A soft cover hides the strut joints at the back of a hip belt. Its right side needs closing toward the belt, in a way that opens by hand, since the cover is taken off for washing.

Datum: x from the wearer's middle plane, y forward, heights from the same base as the belt. The cover's side stands at x = 140, and the new piece is sewn to it at y = -132. The middle of the belt's side runs from (138, -72) to (170, 5) and is 2 mm thick. Both corners are rounded to 55 mm, so it is flat only from 21 to 58 mm along. Over that flat its lower edge rises from 50 to 76 mm high, and its upper edge from 158 to 170 mm. Hook-and-loop tape, 25 mm long, 62 mm high and 1.5 mm thick when closed, has one half sewn to the belt and the other to the new piece. Its middle is 35.5 mm along that side from (138, -72), and 103 mm high.

There is no load but the cover's own tug and the peel when it is opened. Dust and fingers should stay out. 500 a year.

The piece only bridges a gap and peels open, so 1 mm cover fabric is enough, cut in the flat and folded over a form.

From the seam it runs 58 mm straight forward, until it meets a line 3 mm outside the middle of the belt's slanting side, which leaves room for half the belt, the tape and half its own cloth. There it bends by 23° with a 12 mm radius and follows that side for another 48 mm. It spans the belt's rounded corner, then lies on the tape and covers it to 0.7 mm short of its front edge.

It is 78 mm high, from 64 to 142 mm. The 62 mm tape therefore has 8 mm of cloth above and below it, which hides the hooks. The free end's corners are rounded to 6 mm and the sewn end's to 8 mm, so no sharp corner lifts or frays.

The part in build123d (millimetres):

```python
"""Right hip flap."""

import math
from collections import namedtuple
from build123d import *

LEFT, RIGHT = SIDES = (-1, 1)
X, Y, Z = Vector(1, 0, 0), Vector(0, 1, 0), Vector(0, 0, 1)
CLOTH, WEB = 1, 1.5  # cover fabric; webbing
BELT_T = 2
BELT_ROWS = [(64, -108, 40, 158), (138, -72, 50, 158), (170, 5, 76, 170), (124, 96, 90, 172)]  # x, y, lower and upper edge
LOBE_ROWS = [  # sections of the cover, across the back; only the last one's x, where the cover's side stands, is used here
    (-20, -30, 62, -12, 0, 12, 4), (18, -30, 62, -12, 0, 12, 4), (60, -31, 86, -13, 0, 19, 3.4), (100, -32, 108, -14, 0, 24, 3.4),
    (122, -32, 115, -14, 0, 24, 3.4), (140, -31, 90, -13, 0, 22, 3.4)]
FLAP_Z = (64, 142)
FLAP_FROM = -132
FLAP_LAP = 48


def spot(place, *point):
    return (place * Pos(*point)).position


def heading(place, *way):
    return spot(place, *way) - place.position


def turned(way, axis, degrees):
    return way.rotate(Axis((0, 0, 0), axis), degrees)


def frame(origin, way, face):
    return Location(Plane(origin, way, face))


Band = namedtuple("Band", "points face radius width thick lift tips holes", defaults=(WEB, 0, (0, 0), ()))
Straight = namedtuple("Straight", "way face begin end")  # begin and end: the two corners there
Bend = namedtuple("Bend", "axis angle radius toward")  # radius at the middle of the thickness; toward: 1 if it folds to the face


def course(band):
    """The band's straights, and the bends between them."""
    points = [Vector(p) for p in band.points]
    ways = [(b - a).normalized() for a, b in zip(points, points[1:])]
    radii = band.radius if isinstance(band.radius, list) else [band.radius] * len(points)
    edges = band.width if isinstance(band.width, list) else [(-band.width / 2, band.width / 2)] * len(points)

    def corners(middle, way, face, line, k):
        return [middle + face * band.lift + line * (edge / line.dot(face.cross(way))) for edge in edges[k]]

    face = (Vector(band.face) - ways[0] * Vector(band.face).dot(ways[0])).normalized()
    begin, straights, bends = corners(points[0], ways[0], face, face.cross(ways[0]), 0), [], []
    for k, (way, onward, radius) in enumerate(zip(ways, ways[1:], radii), 1):
        axis = face.cross(onward - way).normalized()
        before, after = (w - axis * w.dot(axis) for w in (way, onward))
        axis *= math.copysign(1, before.cross(after).dot(axis))
        angle, toward = before.get_angle(after), math.copysign(1, face.dot(onward))
        back = radius * math.tan(math.radians(angle / 2)) / before.length
        straights.append(Straight(way, face, begin, corners(points[k] - way * back, way, face, axis, k)))
        bends.append(Bend(Axis(points[k] - way * back + face * toward * radius, axis), angle, radius - toward * band.lift, toward))
        face = turned(face, axis, angle)
        begin = corners(points[k] + onward * back, onward, face, axis, k)
    straights.append(Straight(ways[-1], face, begin, corners(points[-1], ways[-1], face, face.cross(ways[-1]), -1)))
    return straights, bends


def onto(point, way, face, origin, normal):
    """Where a band meets a plane, and its way after it is bent to lie on it."""
    return point + way * ((origin - point).dot(normal) / way.dot(normal)), turned(way, face.cross(normal), face.get_angle(normal))


def flipped(point):
    return Vector(-point.X, point.Y, point.Z)


BELT_RIGHT = [Vector(x, y, 0) for x, y, _, _ in BELT_ROWS]


def on_belt(k, along, z, out=0, side=RIGHT):
    """A place on the belt's flat k (0 is the back), with x along it and z pointing away from the wearer."""
    start = BELT_RIGHT[k - 1] if k else Vector(0, BELT_RIGHT[0].Y, 0)
    way = (BELT_RIGHT[k] - start).normalized()
    at, face = start + way * along + way.cross(Z) * out + Z * z, way.cross(Z)
    return frame(at, way, face) if side == RIGHT else frame(flipped(at), -flipped(way), flipped(face))


def hip_flap():
    sewn = on_belt(2, 0, 0, (BELT_T + CLOTH) / 2 + WEB)
    start = Vector(LOBE_ROWS[-1][0] + CLOTH / 2, FLAP_FROM, 0)
    corner, way = onto(start, Y, X, sewn.position, heading(sewn, 0, 0, 1))
    return Band([start, corner, corner + way * FLAP_LAP], X, 12, [FLAP_Z] * 3, CLOTH, tips=(8, 6))


band = hip_flap()

straights, bends = course(band)
half = band.thick / 2
with BuildPart() as piece:
    for k, straight in enumerate(straights):
        plane = Plane(straight.begin[0], straight.way, straight.face)
        outline = [plane.to_local_coords(p) for p in (straight.begin[0], *straight.end, straight.begin[1])]
        with BuildSketch(plane) as panel:
            Polygon(*[(p.X, p.Y) for p in outline], align=None)
            for tip, radius, ends in ((0, band.tips[0], outline[::3]), (len(bends), band.tips[1], outline[1:3])):
                if k == tip and radius:
                    fillet([panel.vertices().sort_by_distance(p)[0] for p in ends], radius)
            for centre, d in band.holes:
                if abs((centre := plane.to_local_coords(centre)).Z) < 0.1 + abs(band.lift):
                    with Locations((centre.X, centre.Y)):
                        Circle(d / 2, mode=Mode.SUBTRACT)
        extrude(amount=half, both=True)
        if k:
            bend, last = bends[k - 1], straights[k - 1]
            slides = [(b - a).dot(bend.axis.direction) for a, b in zip(last.end, straight.begin)]

            def section(share):
                a, b = (p + bend.axis.direction * slide * share for p, slide in zip(last.end, slides))
                out = last.face * half
                return Face(Wire.make_polygon([a - out, b - out, b + out, a + out])).rotate(bend.axis, bend.angle * share)

            if max(map(abs, slides)) < 1e-6:
                revolve(section(0), bend.axis, bend.angle)
            else:
                loft([section(step / 6) for step in range(7)])

result = piece.part
```
